Four of these carry a slope mower's upper frame on its two track beams; 1,200 are needed a year.

Take the upper rail's outer lower edge as the datum, seen from the front.

- The rail is 50 mm square, with 6 mm corner radii. It lies inward of and above the datum.
- The track beam's inner top edge is 104 mm outward and 213 mm below. Its top runs outward from there, and its side runs at least 70 mm down. The bend's outer radius is 7 mm.
- Both neighbours are weldable steel, and the joints are permanent.
- The legs must clear two other parts. Beside the rear pair stands the motor plate, bolted on later: its inner face is 107 mm outward, from 199 to 85 mm below. Beside the front pair the mowing deck's edge, 8 mm outward, rises to 96 mm below.
- Worst loads on one leg: 1.5 kN downward, which is half the machine's weight, together with 0.85 kN fore and aft from the track's peak pull.
- Mud, wet grass and knocks from stones.

A leg that only butts against two edges would hang on short welds. I let it lap both members on two faces each.

It is S235 square tube, 50 × 50 × 2.5 mm, leaning 21°. At that angle both edges fall inside the tube's width, so a notch at each end can seat on them. The head reaches 37 mm up the rail's side and the foot 56 mm down the beam's.

The front legs stay 5 mm clear of the raised deck, but the rear ones pass the motor plate with only 0.6 mm to spare. Welding can use that up, and a dummy plate in the jig would cover the seam between the leg's outer wall and the beam's top. So the motor plate's lower edge must be cut 10 mm higher, from just behind the leg to the plate's front end, which leaves 4 mm.

The saw cuts both ends at the same 21°, so they lie level when the leg stands. The notches are then milled. Their inner corners keep a 6 mm cutter radius, which suits the rail's corner and comes close to the beam's bend.

The tube is about 328 mm long on its axis. Treated as a plain cantilever, it sees 1,500 × 118 / 6,670 = 27 MPa from the weight and 850 × 328 / 6,670 = 42 MPa from the pull. That leaves a good reserve for shocks.

The model, in build123d:

```python
"""Leg. Notched to lap the rail at its head and the track beam at its foot; the notches keep the cutter's radius.

x runs down the tube from the middle of its head, and y points outward and up. The datum, the rail's outer lower edge, is at x = 38.5, y = -3.
The constants count outward from the machine's middle and up from the ground."""

from math import cos, radians, tan
from build123d import *

TRACK_X = 575
BEAM_W = 130
BEAM_TOP = 188
TUBE, TUBE_WALL = 50, 2.5
TUBE_R = 2.4 * TUBE_WALL
RAIL_X = 381
RAIL_Z = 426
RAIL_OUT = RAIL_X + TUBE / 2
LEG_ANGLE = 21
LEG_TOP = (395, 438)
LEG_FOOT_Z = 132
LEG_L = (LEG_TOP[1] - LEG_FOOT_Z) / cos(radians(LEG_ANGLE))
LEG_NOTCHES = [(RAIL_OUT - LEG_TOP[0], RAIL_Z - TUBE / 2 - LEG_TOP[1], -1), (TRACK_X - BEAM_W / 2 - LEG_TOP[0], BEAM_TOP - LEG_TOP[1], 1)]


def polygon(points):
    """A sketch through (x, y) or (x, y, corner radius)."""
    area = sum(a[0] * b[1] - a[1] * b[0] for a, b in zip(points, points[1:] + points[:1]))
    with BuildSketch() as s:
        Polygon(*[p[:2] for p in (points if area > 0 else points[::-1])], align=None)
        for x, y, r in [p for p in points if len(p) == 3]:
            fillet(s.vertices().sort_by_distance((x, y, 0))[0], r)
    return s.sketch


def box_tube(length, start=0, end=0, size=TUBE, wall=TUBE_WALL):
    """Square tube along x from 0, its ends mitred about z."""
    with BuildPart() as p:
        with BuildSketch(Plane.YZ.offset(-size)):
            RectangleRounded(size, size, 2.4 * wall)
            RectangleRounded(size - 2 * wall, size - 2 * wall, 1.4 * wall, mode=Mode.SUBTRACT)
        extrude(amount=length + 2 * size)
        a, b = size * tan(radians(start)), size * tan(radians(end))
        extrude(polygon([(-a, -size), (length - b, -size), (length + b, size), (a, size)]), size, both=True, mode=Mode.INTERSECT)
    return p.part


with BuildPart() as p:
    add(box_tube(LEG_L, LEG_ANGLE, LEG_ANGLE))
    with BuildSketch(Plane.XY.rotated((0, 0, 90 - LEG_ANGLE))):
        with Locations(*[(x + way * TUBE, z - way * TUBE) for x, z, way in LEG_NOTCHES]):
            RectangleRounded(2 * TUBE, 2 * TUBE, TUBE_R)
    extrude(amount=TUBE, both=True, mode=Mode.SUBTRACT)

result = p.part
```
